This pinion drives the last and most heavily loaded gear of a child's ride-on car. Heights are from one common face.

- Driven gear: nylon, 29 teeth, module 3, 20° pressure angle, shift -0.15, 92.2 mm across, heights 38 to 53.5. The axes are 57.3 mm apart, and the reduction is 29 to 9.
- A plastic wheel is moulded round the pinion's lower end, between heights 27 and 36, and must turn it without slipping.
- A fixed 10 mm pin runs through the middle. Between pin and pinion there must be room for a plastic lining of at least 1.5 mm.
- Nothing may rise above 54.
- Torque is 8.3 N m at stall, in either direction, with grease.

We need 100,000 a year at low cost.

Nine teeth follow from the ratio, and the stall torque puts 8,300 N mm / 13.6 mm = 610 N on them. Each tooth also works more than three times as often as one on the driven gear. I choose sintered steel, hardened and tumbled.

Powder pressing favours a single outline from end to end, and that outline solves the grip as well: the same teeth that drive the output run on down into the moulded wheel as nine keys. The piece spans heights 27 to 53.5, so it covers the full face of the driven gear and stays 0.5 mm under the limit.

A profile shift of 0.25 module matches the centre distance and thickens the roots. The tips are 34 mm across. A 14 mm bore leaves nearly 2 mm round the pin for the lining, and 3.5 mm of steel under the tooth roots.

The model, in OpenSCAD:

```openscad
// Third pinion.

$fn = 96;

MODULE = 3;
TEETH = 9;
SHIFT = 0.25;
TIP_D = 34;
LOW = 27;
HIGH = 53.5;
HEADING = -12;  // from the pinion toward its wheel
PRESSURE_ANGLE = 20;
PINION_BORE = 14;  // lined with the wheel's nylon as a bearing

FLANK_STEPS = 12;
TIP_STEPS = 4;
ROOT_STEPS = 24;
eps = 0.01;

function polar(r, angle) = r * [cos(angle), sin(angle)];
function degrees(angle) = angle * 180 / PI;
function involute(angle) = degrees(tan(angle)) - angle;

working_r = MODULE * (TEETH / 2 + SHIFT);
root_r = working_r - 1.25 * MODULE;

// Involute teeth with fully rounded roots, one of them at the angle phase.
module tooth_outline(phase) {
    pitch = 360 / TEETH;
    base_r = MODULE * TEETH / 2 * cos(PRESSURE_ANGLE);
    backlash = 0.1 + 0.05 * MODULE;
    half = pitch / 4
        + degrees((2 * SHIFT * tan(PRESSURE_ANGLE) - backlash / 2 / MODULE) / TEETH)
        + involute(PRESSURE_ANGLE);
    foot = max(base_r, root_r + 0.4 * MODULE);
    tip = TIP_D / 2;

    // [radius, angle from the middle of the tooth], from foot to tip
    flank = [
        for (k = [0:FLANK_STEPS])
            let (r = foot + (tip - foot) * pow(k / FLANK_STEPS, 1.5))
            [r, half - involute(acos(base_r / r))]
    ];
    tip_angle = flank[FLANK_STEPS][1];

    // root arc through both feet and the bottom of the gap
    gap_foot = polar(foot, pitch / 2 - flank[0][1]);
    depth = gap_foot.x - root_r;
    fillet_r = (depth * depth + gap_foot.y * gap_foot.y) / (2 * depth);
    fillet_x = root_r + fillet_r;
    fillet_end = atan2(gap_foot.y, gap_foot.x - fillet_x);

    polygon([
        for (i = [0:TEETH - 1])
            let (middle = phase + i * pitch, gap = middle + pitch / 2)
            each concat(
                [for (p = flank) polar(p[0], middle - p[1])],
                [for (k = [1:TIP_STEPS - 1])
                    polar(tip, middle + tip_angle * (2 * k / TIP_STEPS - 1))],
                [for (k = [FLANK_STEPS:-1:0])
                    polar(flank[k][0], middle + flank[k][1])],
                [for (k = [1:ROOT_STEPS - 1])
                    polar(fillet_x, gap)
                    + polar(fillet_r, gap - fillet_end - (360 - 2 * fillet_end) * k / ROOT_STEPS)]
            )
    ]);
}

difference() {
    translate([0, 0, LOW])
        linear_extrude(HIGH - LOW)
            tooth_outline(HEADING);
    translate([0, 0, LOW - eps])
        cylinder(d = PINION_BORE, h = HIGH - LOW + 2 * eps);
}
```
